- Two of these brace an upright plate against the horizontal saddle it stands on. The upright carries a robot arm on its front and wants to tip forward.
- Datum: the inner corner between the saddle's top and the upright's back.
- The saddle runs back 35 mm from there. Both plates are 12 mm aluminium and can be drilled and counterbored from their far sides.
- A sheet bracket covers the upright's back from 52 mm up.
- A cable comb lies against one side, held by M4 screws at 8 and 21 mm back, both 19 mm up.
- Load: 15 N m forward for the pair.
- 400 needed each year.

Each rib takes 7.5 N m. Its screw into the upright sits 28 mm up and sees 7.5 / 0.028 = 270 N; the one into the saddle, 20 mm back, sees 375 N. An M5 thread in aluminium holds far more, so one screw per edge is enough, each engaging 9.5 mm.

I mill it from 12 mm 6061 plate, thick enough to tap M5 into the edges. The foot uses the full 35 mm of saddle. The height stops at 50 mm, 2 mm under the sheet bracket. The back edge slopes, since the top of the rib carries little.

The comb's two M4 threads go right through the side. They had to miss the blind M5 holes, and at 19 mm up they do, with about 4 mm of metal between.

The model, in CadQuery:

```python
"""Rib, drawn lying on its side.

The origin is the corner between saddle and upright: x runs back, y up from the saddle, and z through the thickness.
"""

import math
import cadquery as cq

PITCH = {5: 0.8}
TAP_DRILL = {5: 4.2}
DRILL_POINT = 118


def point_of(d):
    return d / 2 / math.tan(math.radians(DRILL_POINT / 2))


def tapped(size, engaged):
    """Blind threads for a screw that enters by `engaged`."""
    thread = math.ceil((engaged + 1.5 * PITCH[size]) * 10) / 10
    depth = round(thread + 1.5 * PITCH[size] + 0.1, 1)
    d = TAP_DRILL[size]
    return (
        cq.Workplane("XY")
        .polyline([(0, 0), (size / 2, 0), (size / 2, thread), (d / 2, thread), (d / 2, depth), (0, depth + point_of(d))])
        .close()
        .revolve(360, (0, 0), (0, 1))
    )


RIB_T = 12
RIB_SCREWS = (20, 28)
RIB_OUTLINE = [(0, 0), (35, 0), (35, 8), (12, 50), (0, 50)]
ARM_COMB_SCREWS = [(8, 19), (21, 19)]

saddle = tapped(5, 9.5).translate((RIB_SCREWS[0], 0, RIB_T / 2))
upright = tapped(5, 9.5).rotate((0, 0, 0), (0, 0, 1), -90).translate((0, RIB_SCREWS[1], RIB_T / 2))

result = (
    cq.Workplane("XY")
    .polyline(RIB_OUTLINE)
    .close()
    .extrude(RIB_T)
    .cut(saddle)
    .cut(upright)
    .copyWorkplane(cq.Workplane("XY", origin=(0, 0, RIB_T)))
    .pushPoints(ARM_COMB_SCREWS)
    .hole(4)
)
```
